This part is the gripping wall of a hydraulic chuck: oil outside it, a 32 h6 shank inside. Depths are from the nose face.

It sits in a 37 H6 seat, 64 deep, with a flat floor and a 0.5 corner radius. The H13 body, still to be hardened, has oil reliefs at 6 to 8 and 50 to 52. Outside those depths the fit must seal 1,000 bar and pass 700 N m to the body. The seat widens to 37.5 between 37.5 and 52, where oil is filled in.

Shanks are 60 long and may carry an oil film. A length stop with a 24 mm head lets them reach between 51 and 61 deep. The tool must run true to the body's taper within 0.003, 80 mm ahead of the nose. Quantity: 2,000 a year.

Two jobs pull against each other here: the wall must close on the shank, yet its ends must hold pressure and torque. I split it into zones. Lands of 36.98 h6 at both ends are brazed to the body. Between them a 2.35 mm band, 37 long, does the gripping, and a pocket at each end leaves a 0.8 mm hinge that lets the band move. At 700 N m the two hinges share the torque at 260 MPa of shear each. Their corners have 1 mm radii.

The pockets begin at 6 and 52, flush with the body's relief walls, so the braze ends on a flat face. A 0.7 mm groove in each land holds the filler wire.

H13 matches the body and hardens in the brazing run. The sleeve is turned from bar, and its bore is ground last, located on the taper, to keep run-out down. A helical groove 0.2 deep, from 23 to 45, takes up the shank's oil film.

The part in build123d (millimetres):

```python
"""Expansion sleeve."""

from build123d import *

CHAMFER = 0.8
BORE_D = 32
BORE_L, WHEEL_D = 61, 32.6  # the depth of the bore, and the wheel's run-out behind it
SEAT_D, SEAT_L, BRAZE_PLAY = 37, 64, 0.02  # the sleeve is as long as its seat, and stands on the floor
LAND_D = SEAT_D - BRAZE_PLAY
WIRE_GROOVE = 0.7
WIRE_DEPTHS = (1.8, 59)
DRAIN_W, DRAIN_DEPTH, DRAIN_FROM, DRAIN_LEAD, DRAIN_TURNS = 1.1, 0.2, 23, 11, 2  # helical groove
DRAIN_TO = DRAIN_FROM + DRAIN_TURNS * DRAIN_LEAD
DRAIN_RING_W, DRAIN_RING_DEPTH = 2, 0.3  # the ring grooves in which it ends
CHAMBER_FROM, CHAMBER_TO, OIL_GAP = 6, 52, 0.15  # measured from the nose
HINGE_D, HINGE_L, HINGE_R, RAMP_L, BAND_D = BORE_D + 2 * 0.8, 1.5, 1, 3, SEAT_D - 2 * OIL_GAP


def section(*corners):
    """Half section of a round piece, from (diameter, z) corners."""
    return Polygon(*[(d / 2, z) for d, z in corners], align=None)


def corner(sketch, d, z):
    return sketch.vertices().sort_by_distance((d / 2, z, 0))[0]


hinges = [(HINGE_D, -depth) for depth in (CHAMBER_FROM, CHAMBER_FROM + HINGE_L, CHAMBER_TO - HINGE_L, CHAMBER_TO)]
with BuildPart() as sleeve:
    with BuildSketch(Plane.XZ) as outline:
        section((BORE_D, 0), (LAND_D, 0), (LAND_D, -CHAMBER_FROM), *hinges[:2], (BAND_D, -CHAMBER_FROM - HINGE_L - RAMP_L),
                (BAND_D, HINGE_L + RAMP_L - CHAMBER_TO), *hinges[2:], (LAND_D, -CHAMBER_TO), (LAND_D, -SEAT_L),
                (WHEEL_D, -SEAT_L), (WHEEL_D, -BORE_L), (BORE_D, -BORE_L))
        chamfer([corner(outline, BORE_D, 0), corner(outline, LAND_D, -SEAT_L)], CHAMFER)
        fillet([corner(outline, *place) for place in hinges], HINGE_R)
        with Locations(*[(LAND_D / 2, -depth) for depth in WIRE_DEPTHS]):
            Rectangle(2 * WIRE_GROOVE, WIRE_GROOVE, mode=Mode.SUBTRACT)
        with Locations((BORE_D / 2, -DRAIN_FROM), (BORE_D / 2, -DRAIN_TO)):
            Rectangle(2 * DRAIN_RING_DEPTH, DRAIN_RING_W, mode=Mode.SUBTRACT)
    revolve(axis=Axis.Z)

    # The helical groove takes up the shank's oil film, clear of the hinges; the band's front drains to the mouth
    with BuildSketch(Plane.XZ):
        with Locations((BORE_D / 2, 0)):
            Rectangle(2 * DRAIN_DEPTH, DRAIN_W)
    turn = sweep(path=Edge.make_helix(DRAIN_LEAD, DRAIN_LEAD, BORE_D / 2), is_frenet=True, mode=Mode.PRIVATE)
    for n in range(DRAIN_TURNS):
        with Locations((0, 0, n * DRAIN_LEAD - DRAIN_TO)):
            add(turn, mode=Mode.SUBTRACT)

result = sleeve.part
```
